Job: join a swivel caster to the tail of a steel rocker arm on a cage carrier.

The caster's top plate is 90 x 70 mm and 4 thick, with four 9 mm holes at 70 x 50 centres. It comes up from below and is held by M8 x 12 screws, also put in from below; a worn caster must be replaceable. The arm is an upright steel plate, 10 mm thick. Its straight lower edge runs parallel to the caster plate's 70 mm side, directly over the swivel, and ends 33 mm behind the swivel's centre.

Design for the caster's full rating of 1.5 kN, upward. The wheel stands 28 mm off the swivel's axis, and can swing to any side. Floors are dry and indoor. We build 60 robots a year with two of these in each.

A plate between arm and caster is enough. It is laser-cut from S235, which welds readily to the arm, and measures 96 x 76 x 8 mm. That is 3 mm more than the caster's plate all round.

The thickness follows from the screws. An M8 x 12 passes 4 mm of caster plate and has 8 left, so 8 mm of pad uses the whole thread and nothing stands out on top. The four threads sit at 70 x 50 and are tapped after welding, so heat cannot pull them out of place. The zinc coat is masked there.

Strength is not critical. It is worst with the wheel swung square to the arm, 28 mm to one side. Shared between the two rows of screws, 35 mm either side of the swivel's centre, the load on that side is 1500 x (35 + 28) / 70 = 1350 N, and acts 30 mm out from the arm's face. That is 40.5 Nm on a section of 76 x 8² / 6 = 811 mm³, or 50 MPa, where S235 yields at 235.

CAD program (build123d, mm):

```python
"""Rocker pad."""

from build123d import *

CASTER_BOLTS = [(x, y) for x in (-35, 35) for y in (-25, 25)]
PAD_T = 8
CASTER_PAD = (96, 76)
LOW = (Align.CENTER, Align.CENTER, Align.MIN)


def outline(points):
    """A polygon; a third number rounds that corner."""
    with BuildSketch() as sketch:
        Polygon(*[p[:2] for p in points], align=None)
        for x, y, radius in (p for p in points if len(p) == 3):
            fillet(sketch.vertices().sort_by_distance((x, y, 0))[0], radius)
    face = sketch.sketch.face()
    return face if face.normal_at().Z > 0 else -face


def holes(points, d, depth, plane=Plane.XY):
    """Holes from the plane, along its normal."""
    with Locations([plane * Pos(*p) for p in points]):
        Cylinder(d / 2, depth, align=LOW, mode=Mode.SUBTRACT)


def rounded(size, radius, at=(0, 0)):
    w, h = size[0] / 2, size[1] / 2
    return outline([(at[0] + a * w, at[1] + b * h, radius) for a, b in ((-1, -1), (1, -1), (1, 1), (-1, 1))])


with BuildPart() as part:
    extrude(rounded(CASTER_PAD, 4), PAD_T)
    holes(CASTER_BOLTS, 8, PAD_T)

result = part.part
```
